- A round key on a game controller's deck, pressed by a fingertip to start and wake the console.
- Datum: centre of its hole, top of the deck; z up (mm).
- Deck: 3 thick, with a 12 mm hole in a shallow dish, 19 across and 1.2 deep at the hole.
- Tactile switch below: 3.5 mm round button, top at z -1.0, travel 0.25. Its spring alone returns the key, and it also stops a hard press.
- Under the deck, 18 across is free round the axis.
- Loaded from below with the deck face down; it must not fall out through the hole afterwards.
- Indoors, skin contact; 30,000 a year.

The key only has to pass a fingertip's push to the switch and stay in the deck. It is a small ABS moulding, hollow from below, with a side wall of 1.2 mm and a roof 2.7 mm thick at its middle.

The body is 11.6 mm across, 0.2 mm clear of the hole all round. Its domed top stands 2.2 mm above the deck, so a finger finds it in the dish without looking. A flange 14.4 mm across traps it. The flange lies 0.3 mm below the deck's underside, so it never holds the key down on the switch.

In the middle a short hollow stub, 3.6 mm across, stands on the switch's button. It puts the push on the switch's axis, and because it is hollow it adds little thickness under the visible top. The flange's lower face is the parting line, so the mould needs no side cores.

CAD program (CadQuery, mm):

```python
"""Home button."""

import math

import cadquery as cq

WALL = 3
DECK = 56.5
MOUNT_Z = 46
KEY_PLAY = 0.2
HOME_D = 12
HOME_H = 2.2
FLANGE = 1.2
TACT_H = 9.5
FLANGE_Z, TACT_Z, KEY_ROOF = -WALL - 0.3 - FLANGE, MOUNT_Z + TACT_H - DECK, -0.5  # from the deck


def turned(*profile):
    """A solid of revolution about Z from (radius, height) corners."""
    return cq.Workplane("XZ").polyline(profile).close().revolve(360, (0, 0, 0), (0, 1, 0))


def key_stub():
    """The hollow stub on which a key stands on its switch."""
    return turned((0.9, KEY_ROOF), (1.8, KEY_ROOF), (1.75, TACT_Z), (0.95, TACT_Z))


hole = HOME_D
high = HOME_H

r = hole / 2 - KEY_PLAY
rim, rim_z = r - 0.08, high - 0.9

# The domed top is level at the axis and falls to the rim
dome_r = (rim**2 + (high - rim_z) ** 2) / (2 * (high - rim_z))
half = math.asin(rim / dome_r) / 2
dome_mid = (dome_r * math.sin(half), high - dome_r * (1 - math.cos(half)))

key = (
    cq.Workplane("XZ")
    .polyline(
        [
            (0, high),
            (0, KEY_ROOF),
            (3, KEY_ROOF),
            (r - 1.3, KEY_ROOF - 0.4),
            (r - 1.2, FLANGE_Z),
            (r + 1.4, FLANGE_Z),
            (r + 1.4, FLANGE_Z + FLANGE),
            (r, FLANGE_Z + FLANGE),
            (rim, rim_z),
        ]
    )
    .threePointArc(dome_mid, (0, high))
    .close()
    .revolve(360, (0, 0, 0), (0, 1, 0))
    .edges(cq.selectors.NearestToPointSelector((0, 0, rim_z)))
    .fillet(0.6)
    .union(key_stub())
)

result = key
```
